An air cylinder brakes at each end by letting trapped air out past an adjustable screw. Design that screw. Depths are from the cover's side face.

- Hole: 10 mm wide to 5.2, tapering to 9 mm at 6.1 and flat-bottomed at 11.6; M6 x 0.75 thread to 22.5; then 5.25 mm to a sharp-edged 3 mm seat at 24.5.
- Air enters from the side, between 20.7 and 23.3 deep, and leaves through the seat.
- A wire ring, 9.2 mm inside, is sprung in at 1.4 deep after the screw. It must stop the screw from coming out.
- Adjustment: three turns from shut to fully open, with a common key.
- An O-ring 6.5 x 1.5 must seal in the 9 mm bore over all three turns.
- Forcing the screw shut must not ruin the aluminium seat.
- Nothing may stand out of the cover.
- 20,000 a year.

At 20,000 a year the blank is cold headed in C10C steel, which forms the 4 mm hexagon socket without cutting. The thread is rolled. Head, O-ring groove and cone are then turned so that they run true, and the screw is zinc plated.

Shut, the top of the head is 4 mm deep. Three turns raise it 2.25 mm, until its 9.9 mm rim meets the wire ring, still below the surface. The head is 7.3 long, so shut it stands 0.3 above the bore's floor. If forced, it lands there and spares the seat.

The groove's floor is 6.6 mm across. That leaves 1.2 mm for a 1.5 mm cord, a 20 % squeeze. The groove lies near the head's inner end, so the O-ring stays in the 9 mm bore when fully open.

The cone tapers from 3.6 to 1.6 mm at 15 degrees a side. Fully open it is still 1.8 mm across at the seat, so all three turns meter the air.

The part in FreeCAD (millimetres):

```python
"""Cushion needle. z = 0 is the top of its head, 4 mm below the cover's side face when shut; the tip points to -z, into the cover."""

import math
import FreeCAD as App
import Part
from FreeCAD import Vector

VALVE_MOUTH = 10
VALVE_BORE = 9
LEAD_ANGLE = 60
SEAT_DEPTH = 24.5
SEAT_D = 3
NEEDLE_RIM_D, NEEDLE_RIM_L, SOCKET_AF, SOCKET_DEPTH = 9.9, 0.8, 4, 3
NEEDLE_HEAD_D, NEEDLE_HEAD_L = 8.9, 7.3
NEEDLE_GROOVE = (6.6, -6.4, 2.1)
NEEDLE_D = 6
NEEDLE_SHANK = 5.5
NEEDLE_THREAD = (-16, -8.3)
STEM_D, TIP_D, CONE_ANGLE = 3.6, 1.6, 15
SHUT_DEPTH = 4
CONE_START, NEEDLE_L = (SEAT_DEPTH - SHUT_DEPTH + (SEAT_D - d) / 2 / math.tan(math.radians(CONE_ANGLE)) for d in (STEM_D, TIP_D))


def tan(degrees):
    return math.tan(math.radians(degrees))


def revolved(*outline):
    """A solid about z from its outline, given as (diameter, z)."""
    points = [Vector(d / 2, 0, z) for d, z in outline]
    face = Part.Face(Part.makePolygon(points + points[:1]))
    return face.revolve(Vector(0, 0, 0), Vector(0, 0, 1), 360)


def ring(inner, outer, start, width):
    base = Vector(0, 0, start)
    return Part.makeCylinder(outer / 2, width, base).cut(Part.makeCylinder(inner / 2, width, base))


VALVE_LEAD = (VALVE_MOUTH - VALVE_BORE) / 2 / tan(LEAD_ANGLE / 2)
NEEDLE_HEAD = [(NEEDLE_RIM_D - 0.4, 0), (NEEDLE_RIM_D, -0.2), (NEEDLE_RIM_D, -NEEDLE_RIM_L), (NEEDLE_HEAD_D, -NEEDLE_RIM_L - VALVE_LEAD), (NEEDLE_HEAD_D, -NEEDLE_HEAD_L)]
NEEDLE_POINT = [(TIP_D, -NEEDLE_L), (STEM_D, -CONE_START), (STEM_D, NEEDLE_THREAD[0] - 1), (NEEDLE_SHANK, NEEDLE_THREAD[0])]

needle = revolved((0, 0), *NEEDLE_HEAD, (NEEDLE_SHANK, -NEEDLE_HEAD_L), *reversed(NEEDLE_POINT), (0, -NEEDLE_L))
thread = Part.makeCylinder(NEEDLE_D / 2, NEEDLE_THREAD[1] - NEEDLE_THREAD[0], Vector(0, 0, NEEDLE_THREAD[0]))
needle = needle.fuse(thread).removeSplitter()
needle = needle.cut(ring(NEEDLE_GROOVE[0], VALVE_BORE, *NEEDLE_GROOVE[1:]))

socket_r = SOCKET_AF / 2 / math.cos(math.radians(30))
corners = [Vector(socket_r * math.cos(math.radians(a)), socket_r * math.sin(math.radians(a)), 0) for a in range(0, 360, 60)]
socket = Part.Face(Part.makePolygon(corners + corners[:1])).extrude(Vector(0, 0, -SOCKET_DEPTH))
needle = needle.cut(socket)

result = needle.removeSplitter()
Part.show(result)
```
